A lashing ring has to be held down on a steel plate so that it can swing but never come off. Design the piece that holds it.

Datum is the centre of the plate's top face. The ring's hinge bar is 16 mm round, forged and painted, with its axis 12 mm above the plate. It is straight for 61 mm, centred, before the ring's corners begin, and the ring's sides are 73 mm apart inside. The ring is a closed loop and is already lying on the plate when your piece goes on. The plate is S355, 6 mm thick, 114 mm along the axis and 64 mm across.

The ring pulls up with 24 kN, and must be free to swing down to both sides. Keep within 34 mm above the plate. Outdoor use with road salt, 20,000 pieces a year.

Because the ring is closed, the holder must come down over the bar, so it is an open saddle welded by both feet.

It is 60 mm long, just under the bar's 61 mm straight, so its ends locate the ring sideways. The inside radius is 10 mm about the hinge axis, which leaves 2 mm over the bar for forging scale and paint. The top is 30 mm above the plate.

I press it from 8 mm S235 strip. The radius is only 1.25 thicknesses. Soft as this grade is, EN 10025-2 advises at least 12 mm for cold bending, so trial pieces must be checked for cracks. I estimate about 130 MPa in the crown at 24 kN.

The legs splay by 20 degrees, which opens the outer weld corner to 110 degrees for the torch. The feet are trimmed level so that the fillet reaches the root. They end 23.5 mm from centre, leaving 8.5 mm of plate for a 6 mm fillet. Powder coat goes on after welding.

The part in OpenSCAD (millimetres):

```openscad
// Strap.

$fn = 96;

STRAP_L = 60;
STRAP_T = 8;
STRAP_BEND_R = 10;
STRAP_SPLAY = 20;  // each leg, off square to the plate
HINGE_H = 12;  // centre of the bend, above the plate
LEG_UP = [-sin(STRAP_SPLAY), cos(STRAP_SPLAY)];
LEG_OUT = [LEG_UP.y, -LEG_UP.x];
LEG_TOP = [0, HINGE_H] + LEG_OUT * STRAP_BEND_R;
STRAP_LEG = LEG_TOP.y / LEG_UP.y;
ROOT = LEG_TOP - LEG_UP * STRAP_LEG;
HEEL = ROOT + [STRAP_T / LEG_OUT.x, 0];

// points of an arc about the centre of the bend, from angle a to angle b
function bend(r, a, b) =
    let (steps = 2 * ceil($fn * abs(b - a) / 720))
    [for (i = [0:steps])
        let (t = a + (b - a) * i / steps)
        [r * cos(t), HINGE_H + r * sin(t)]];

module strap() {
    rotate([90, 0, 0])
        linear_extrude(height = STRAP_L, center = true)
            polygon(concat(
                [[-ROOT.x, ROOT.y]],
                bend(STRAP_BEND_R, 180 - STRAP_SPLAY, STRAP_SPLAY),
                [ROOT, HEEL],
                bend(STRAP_BEND_R + STRAP_T, STRAP_SPLAY, 180 - STRAP_SPLAY),
                [[-HEEL.x, HEEL.y]]
            ));
}

strap();
```
